A chromatograph's valve, needle seat and metering drive are built up on one frame, 4,000 a year, which is set into the case as a unit and may be dripped on by solvent. With x to the right, y rearward and z up, it stands on a floor at z = 18, on M4 threads at (152, 100), (10, 191) and (75, 191) and 4 mm pins at (140, 88) and (52, 188). The valve mounts against y = 72 at x = 40, z = 43, with a 22 mm spigot and three M3 screws on a 28 mm circle, one of them at the top; the seat's 9.9 mm stem hangs at (12, 53) from a face at z = 42 and is pressed down with 75 N; the metering drive mounts against y = 172 at x = 119, z = 108, with two M5 screws 42 mm apart, and its 22 mm bearing pushes rearward with 510 N, while its 42 mm motor at x = 137, z = 43 must slide 0.8 mm either way. The metering drive is 32 mm high, and its underside also lies on the front wall, at z = 92. The floor takes seven M3 clinch nuts from below, over 8 mm holes in the case: three at (14, 178.5), (70, 178.5) and (92, 110) for a hood that carries the needle drive, and four at x = 29 and 79, y = 104 and 115 for the bracket of the valve's motor. The hood has 4 mm pegs at (92, 98) and (58, 178.5), and the heads of two case screws stand at (8, 84) and (110, 84). The needle drive's foot passes over the front wall at z = 68, left of the metering drive. That wall also carries two microswitches at x = 28, z = 27 and 59, each on two M2 screws 6.5 mm apart, and lets a sensor's lead through a 14 mm hole at x = 100, z = 33.

All mounting faces are flat and square to each other, so one sheet with three bends gives them: floor, front wall, a shelf folded forward from that wall, and rear wall. Stainless 304 stands the solvents, and laser and brake need no tool. The clinch nuts must be the hardened kind for stainless sheet, as ordinary ones don't bite into it. I use 2 mm. At the shelf's bend 75 N acts 20 mm out on a 20 mm width, about 113 MPa. The rear wall is the hard place. Its hole is 17 mm, so the bearing's outer ring rests on the sheet. Counted as a strip between the two screws, it sees about 200 MPa at 510 N, close to yield, so this needs a test at full pressure. One pin gets a round hole and the other a slot that points at it, so spacing errors don't jam. The motor's holes are slots along the belt.

The part in FreeCAD (millimetres):

```python
"""Sampler frame. A floor with a front wall for the valve, a shelf for the seat and a rear wall for the metering drive."""

import math
import FreeCAD as App
import Part
from FreeCAD import Vector

PLINTH_TOP = 17
LEAD_HOLE_D = 14
CLEAR_M3 = 3.4
CLINCH_M3 = 4.2
SHEET = 1
FLOOR = PLINTH_TOP + SHEET
PLINTH_SCREWS = [(60, 404), (120, 235), (8, 84), (110, 84)]
SAMPLER_SCREWS = [(152, 100), (10, 191), (75, 191)]
LOCATING_D = 4
SAMPLER_PINS = [(140, 88), (52, 188)]
BELT_PITCH = 2
PITCH_LINE = 0.254
SMALL = 16
LARGEST = 48
TAKE_UP = 0.8
NEMA17_HOLES = 31
MOTOR_PILOT = 22
SAMPLER_BELT = 200
THICK = 2
SAMPLER_X = (-3, 158)
VALVE_WALL = 72
METER_WALL = 172
HOOD_TOP = 68
HOOD_EARS = [(14, 178.5), (70, 178.5), (92, 110)]
HOOD_PEGS = [(92, 98), (58, 178.5)]
NEEDLE = (12, 53)
SEAT_SHELF = 42
VALVE = (40, 43)
BOLT_R = 14
MOUNT_ANGLES = (90, 210, 330)
MICROSWITCHES = [(28, VALVE[1] + side * 16) for side in (-1, 1)]
SWITCH_HOLES = 6.5
VALVE_BRACKET_SCREWS, LEAK_LEAD_HOLE = [(x, y) for x in (29, 79) for y in (104, 115)], (100, 33)
METER = (119, 108)
HEAD_D = 32
BLOCK_HOLES = 42
METER_MOTOR_ANGLE = -74.5


def disc(d, u=0, v=0):
    return Part.Face(Part.Wire([Part.makeCircle(d / 2, Vector(u, v, 0))]))


def discs(centres, d):
    return [disc(d, u, v) for u, v in centres]


def slot(a, b, w):
    a, b = Vector(a[0], a[1], 0), Vector(b[0], b[1], 0)
    along = (b - a).normalize() * (w / 2)
    across = Vector(-along.y, along.x, 0)
    edges = [
        Part.Arc(b - across, b + along, b + across),
        Part.LineSegment(b + across, a + across),
        Part.Arc(a + across, a - along, a - across),
        Part.LineSegment(a - across, b - across),
    ]
    return Part.Face(Part.Wire([e.toShape() for e in edges]))


def poly(*corners):
    """A polygon; a corner (u, v, r) is rounded."""
    points = [Vector(c[0], c[1], 0) for c in corners]
    edges = []
    ends = []
    for i, c in enumerate(corners):
        p = points[i]
        if len(c) == 3:
            r = c[2]
            back_way = (points[i - 1] - p).normalize()
            next_way = (points[(i + 1) % len(points)] - p).normalize()
            half = back_way.getAngle(next_way) / 2
            reach = r / math.tan(half)
            middle = p + (back_way + next_way).normalize() * (r / math.sin(half) - r)
            ends.append((p + back_way * reach, middle, p + next_way * reach))
        else:
            ends.append((p, None, p))
    for i, (start, middle, end) in enumerate(ends):
        edges.append(Part.LineSegment(ends[i - 1][2], start).toShape())
        if middle is not None:
            edges.append(Part.Arc(start, middle, end).toShape())
    return Part.Face(Part.Wire(edges))


def polar(r, angle, centre=(0, 0)):
    return centre[0] + r * math.cos(math.radians(angle)), centre[1] + r * math.sin(math.radians(angle))


def square(pitch, centre=(0, 0)):
    return [(centre[0] + i * pitch / 2, centre[1] + j * pitch / 2) for i in (-1, 1) for j in (-1, 1)]


def prism(axis, start, end, outline):
    """An outline, drawn in the other two of x, y and z, extruded from start to end along the axis."""
    way, turn = {
        "x": (Vector(1, 0, 0), App.Rotation(Vector(1, 1, 1), 120)),
        "y": (Vector(0, 1, 0), App.Rotation(Vector(1, 0, 0), 90)),
        "z": (Vector(0, 0, 1), App.Rotation()),
    }[axis]
    face = outline.transformed(App.Placement(way * start, turn).toMatrix())
    return face.extrude(way * (end - start))


def fold(axis, start, end, corner, du, dv, t):
    """A square bend in sheet of thickness t, inside radius t. Its legs leave the outer corner toward du and dv."""
    u, v = corner[0] + 2 * t * du, corner[1] + 2 * t * dv
    h = math.sqrt(0.5)
    outer, inner = [[Vector(u - r * i * du, v - r * j * dv, 0) for i, j in ((1, 0), (h, h), (0, 1))] for r in (2 * t, t)]
    edges = [
        Part.Arc(outer[0], outer[1], outer[2]),
        Part.LineSegment(outer[2], inner[2]),
        Part.Arc(inner[2], inner[1], inner[0]),
        Part.LineSegment(inner[0], outer[0]),
    ]
    return prism(axis, start, end, Part.Face(Part.Wire([e.toShape() for e in edges])))


def locating(pins, d=LOCATING_D + 0.1):
    """A hole for the first pin, and for the second a slot that points at it."""
    (u0, v0), (u1, v1) = pins
    angle = math.degrees(math.atan2(v1 - v0, u1 - u0))
    return [disc(d, u0, v0), slot(polar(-0.5, angle, pins[1]), polar(0.5, angle, pins[1]), d)]


def motor_slots(centre, holes, angle):
    """The face of a motor that slides along its belt."""
    places = [(centre, MOTOR_PILOT + 0.2), *[(c, CLEAR_M3) for c in square(holes, centre)]]
    return [slot(polar(-TAKE_UP, angle, c), polar(TAKE_UP, angle, c), w) for c, w in places]


def pulley_r(teeth):
    return teeth * BELT_PITCH / (2 * math.pi) - PITCH_LINE


def centres(belt, teeth):
    """How far a belt of this length sets a motor's pulley from a larger one."""
    free = belt - (SMALL + teeth) * BELT_PITCH / 2
    return (free + math.sqrt(free ** 2 - 8 * (pulley_r(teeth) - pulley_r(SMALL)) ** 2)) / 4


METER_MOTOR = polar(centres(SAMPLER_BELT, LARGEST), METER_MOTOR_ANGLE, METER)


def valve_holes(angles):
    return [polar(BOLT_R, a, VALVE) for a in angles]


def block_holes(centre=(0, 0)):
    return [(centre[0] + side * BLOCK_HOLES / 2, centre[1]) for side in (-1, 1)]


def switch_holes():
    return [(x + side * SWITCH_HOLES / 2, z) for x, z in MICROSWITCHES for side in (-1, 1)]


def sampler_nuts():
    """The clinch nuts (x, y) under its floor."""
    return HOOD_EARS + VALVE_BRACKET_SCREWS


t, (left, right) = THICK, SAMPLER_X
low, front, rear, split = FLOOR + 2 * t, VALVE_WALL + 2 * t, METER_WALL - t, 92
shelf, saddle = SEAT_SHELF - 2 * t, METER[1] - HEAD_D / 2
floor = poly((left, front), (right, front), (right, rear), (split, rear), (split, rear - 2), (split - 3, rear - 2), (split - 3, 197, 3), (left, 197, 3))
wall = poly((left, low), (right, low), (right, saddle, 3), (split - 2, saddle, 3), (split - 2, HOOD_TOP - 1), (22, HOOD_TOP - 1, 2), (22, shelf - 2), (17, shelf - 2), (17, shelf), (left, shelf))
back = poly((split, low), (right, low), (right, METER[1] + HEAD_D / 2 + 2, 6), (split, METER[1] + HEAD_D / 2 + 2, 3))
seat = poly((left, VALVE_WALL - t), (left, 42, 3), (20.5, 42, 3), (20.5, 64), (17, 68), (17, VALVE_WALL - t))

floor = floor.cut(discs(SAMPLER_SCREWS, 4.5) + discs(sampler_nuts(), CLINCH_M3) + discs(PLINTH_SCREWS[2:], 7) + locating(SAMPLER_PINS) + locating(HOOD_PEGS))
wall = wall.cut([disc(22.1, *VALVE)] + discs(valve_holes(MOUNT_ANGLES), CLEAR_M3) + discs(switch_holes(), 2) + [disc(LEAD_HOLE_D, *LEAK_LEAD_HOLE)])
seat = seat.cut(disc(10, *NEEDLE))
back = back.cut([disc(17, *METER)] + discs(block_holes(METER), 5.5) + motor_slots(METER_MOTOR, NEMA17_HOLES, METER_MOTOR_ANGLE))

p = prism("z", FLOOR, FLOOR + t, floor).multiFuse([
    fold("x", left, right, (VALVE_WALL, FLOOR), 1, 1, t),
    prism("y", VALVE_WALL, VALVE_WALL + t, wall),
    fold("x", left, 17, (VALVE_WALL + t, SEAT_SHELF), -1, -1, t),
    prism("z", SEAT_SHELF - t, SEAT_SHELF, seat),
    fold("x", split, right, (METER_WALL + t, FLOOR), -1, 1, t),
    prism("y", METER_WALL, METER_WALL + t, back),
])

result = p.removeSplitter()
Part.show(result)
```
